- This part takes liquid from a Luer lock syringe and spreads it over the discs of a throwaway filter.
- Heights are from the membrane's lower face, towards the syringe; everything shares one axis.
- Syringe: the socket must be 4.270 to 4.315 mm at the mouth, 6% taper, at least 7.5 mm deep; the tip enters up to 6.5 mm. The collar is 8.0 mm inside, crests 7.0 mm, two right-hand starts, lead 5 mm; the mating thread is 7.73 to 7.83 mm across.
- Discs: membrane 28 × 0.12 mm, with a 26 × 0.2 mm prefilter on it. Keep 25 mm open and squeeze both edges by 20 to 45%.
- Outlet half, in polypropylene: a 28.3 mm bore from 0 to 1.4 mm height, then its flange. The joint is permanent and tight.
- A ring wraps the rim outside 26.8 mm diameter.
- Loads: 6 bar, 377 N at the joint, 120 N·mm of twist.
- Aqueous samples to 100 °C at 3 bar; gamma sterilisation.
- Needed: 5 million a year.

A cavity with a pin, a core and two splits mould this half in gamma-stable medical PP, the polymer it must weld to. The pin forms the whole socket, so no seam crosses the cone. The thread ribs, 7.78 mm across on a 6.2 mm neck, end on drafted flats that let the splits leave.

A cross at the socket's foot splits the jet, 9.1 mm below the mouth and clear of the syringe tip. Eight channels and ten ring grooves spread the liquid.

At the rim, a ledge squeezes the prefilter by 0.06 mm, and a land outside it squeezes the bare membrane by 0.04 mm. A pilot with 0.05 mm of play a side centres the part. Above it, a 28.7 mm spigot overlaps the bore by 0.2 mm a side and melts into it. The flange stops 0.5 mm short of its neighbour, so the land bears first.

The plate is about 2.5 mm thick at the outermost groove: with a clamped rim, 6 bar gives about 14 MPa.

CAD program (build123d, mm):

```python
"""Inlet half."""

from math import radians, tan
from build123d import *

DRAFT, RIM_DRAFT = 1, 5
MEMBRANE_D, MEMBRANE_T = 28, 0.12
PREFILTER_D, PREFILTER_T = 26, 0.2
DISC_PLAY = 0.15  # a side: the membrane in the outlet's seat, the prefilter in the inlet's pocket
STACK = MEMBRANE_T + PREFILTER_T
OPEN_D, GROOVE_PITCH = 25, 1
FLANK, ROOT_ROUND = 0.15, 0.15  # section of the grooves
CHANNELS, CHANNEL_W = 8, 0.8
PREFILTER_PINCH, MEMBRANE_PINCH = 0.06, 0.04  # the weld sinks until the land bears on the membrane
PILOT_PLAY, PILOT_CHAMFER = 0.05, 0.3  # the pilot centres the halves and keeps flash off the discs
WELD_Z, WELD_DEPTH, WELD_BITE = 1.4, 0.85, 0.2  # top, depth and radial interference of the shear joint
FLANGE_D, FLANGE_GAP = 32.6, 0.5  # the gap takes the weld's flash, and the ring fills the rest
INLET_ROUND = 0.4
POCKET_R, SEAT_R = PREFILTER_D / 2 + DISC_PLAY, MEMBRANE_D / 2 + DISC_PLAY
LEDGE_Z, LAND_Z = STACK - PREFILTER_PINCH, MEMBRANE_T - MEMBRANE_PINCH
SPIGOT_R, JOINT_Z = SEAT_R + WELD_BITE, WELD_Z + FLANGE_GAP
LUER_TAPER = 0.06
SOCKET_D, SOCKET_ROUND = 4.3, 0.5
NECK_D, NECK_H, NECK_FILLET = 6.2, 7.5, 1
THREAD_D, THREAD_LEAD, THREAD_STARTS = 7.78, 5, 2
THREAD_BASE, THREAD_CREST, THREAD_DROP = 1.2, 0.4, 1.6
THREAD_FLATS, FLAT_DRAFT, RUN_OUT = 6.1, 3, 27  # RUN_OUT: degrees at each end of a rib that lie straight
INLET_GROOVES, INLET_GROOVE_W, FACE_SLOPE = 10, 0.6, 1.5
INLET_WALL = 2.4
INLET_RIB_H, RIB_GAP = 0.3, 0.05
CROSS_W, CROSS_H = 0.7, 0.8
INLET_RIB_Z = STACK + RIB_GAP
CEILING_Z = INLET_RIB_Z + INLET_RIB_H
FACE_Z = CEILING_Z + INLET_WALL
MOUTH_Z = FACE_Z + NECK_H


def lean(height, angle=DRAFT):
    return height * tan(radians(angle))


def crown(r):
    """The point of the inlet's slightly conical face at radius r."""
    return r, FACE_Z + lean(FLANGE_D / 2 - r, FACE_SLOPE)


def trough(width, depth):
    return (-width / 2, 0), (width / 2, 0), (width / 2 - FLANK, depth), (FLANK - width / 2, depth)


def flow_field(grooves, width, depth):
    """Ring grooves, radial channels and the well in the middle, from z = 0 up to depth."""
    radii = [(OPEN_D - width) / 2 - k * GROOVE_PITCH for k in range(grooves)]
    well = OPEN_D / 2 - grooves * GROOVE_PITCH
    with BuildPart(mode=Mode.PRIVATE) as field:
        with BuildSketch(Plane.XZ):
            Polygon((0, 0), (well, 0), (well - FLANK, depth), (0, depth), align=None)
            with Locations([(r, 0) for r in radii]):
                Polygon(*trough(width, depth), align=None)
            fillet(vertices().group_by(Axis.Y)[-1].sort_by(Axis.X)[1:], ROOT_ROUND)
        revolve(axis=Axis.Z)
        for k in range(CHANNELS // 2):
            with BuildSketch(Plane.XZ.rotated((0, 0, k * 360 / CHANNELS))):
                Polygon(*trough(CHANNEL_W, depth), align=None)
            extrude(amount=radii[0], both=True)
    return field.part


def thread_rib():
    """Half a turn of the right-hand lock thread, rooted in the neck. Its ends run out along y on two flats, free of undercut."""
    height, z = (THREAD_D - NECK_D) / 2, MOUTH_Z - THREAD_DROP
    rise = THREAD_LEAD * (180 - 2 * RUN_OUT) / 360
    corners = [(-height / 10, -THREAD_BASE / 2), (0, -THREAD_BASE / 2), (height, -THREAD_CREST / 2)]
    corners += [(x, -y) for x, y in reversed(corners)]
    with BuildPart(mode=Mode.PRIVATE) as rib:
        with BuildSketch(Plane.XZ.rotated((0, 0, RUN_OUT))):
            with Locations((NECK_D / 2, z)):
                Polygon(*corners, align=None)
        sweep(path=Pos(0, 0, z) * Rot(Z=RUN_OUT) * Edge.make_helix(THREAD_LEAD, rise, NECK_D / 2), is_frenet=True)
        extrude(faces().filter_by(GeomType.PLANE), amount=NECK_D / 2, dir=(0, -1, 0))
        with BuildSketch():
            Trapezoid(THREAD_FLATS, THREAD_D, 90 - FLAT_DRAFT, align=(Align.CENTER, Align.MIN))
        extrude(amount=MOUTH_Z, mode=Mode.INTERSECT)
    return rib.part


foot = SOCKET_D / 2 - LUER_TAPER / 2 * (MOUTH_Z - CEILING_Z)
pilot, root = SEAT_R - PILOT_PLAY, WELD_Z - WELD_DEPTH
with BuildPart() as inlet:
    with BuildSketch(Plane.XZ) as profile:
        Polygon((0, INLET_RIB_Z), (OPEN_D / 2, INLET_RIB_Z), (OPEN_D / 2 + lean(INLET_RIB_Z - LEDGE_Z, RIM_DRAFT), LEDGE_Z),
                (POCKET_R, LEDGE_Z), (POCKET_R + lean(LEDGE_Z - LAND_Z, RIM_DRAFT), LAND_Z),
                (pilot - PILOT_CHAMFER, LAND_Z), (pilot, LAND_Z + PILOT_CHAMFER), (pilot, root),
                (SPIGOT_R, root + SPIGOT_R - pilot), (SPIGOT_R, JOINT_Z),
                (FLANGE_D / 2, JOINT_Z), crown(FLANGE_D / 2 - lean(FACE_Z - JOINT_Z)), crown(NECK_D / 2),
                (NECK_D / 2, MOUTH_Z), (SOCKET_D / 2, MOUTH_Z), (foot, CEILING_Z), (0, CEILING_Z), align=None)
        for corner, radius in (crown(FLANGE_D / 2), INLET_ROUND), (crown(NECK_D / 2), NECK_FILLET), ((SOCKET_D / 2, MOUTH_Z), SOCKET_ROUND):
            fillet(profile.vertices().sort_by_distance(corner)[0], radius)
    revolve(axis=Axis.Z)
    with Locations((0, 0, INLET_RIB_Z)):
        add(flow_field(INLET_GROOVES, INLET_GROOVE_W, INLET_RIB_H), mode=Mode.SUBTRACT)
    # Cross that splits the jet
    with BuildSketch(Plane.XY.offset(CEILING_Z)):
        for turn in (0, 90):
            Rectangle(SOCKET_D, CROSS_W, rotation=turn)
    extrude(amount=CROSS_H, taper=RIM_DRAFT)
    with PolarLocations(0, THREAD_STARTS):
        add(thread_rib())

result = inlet.part
```
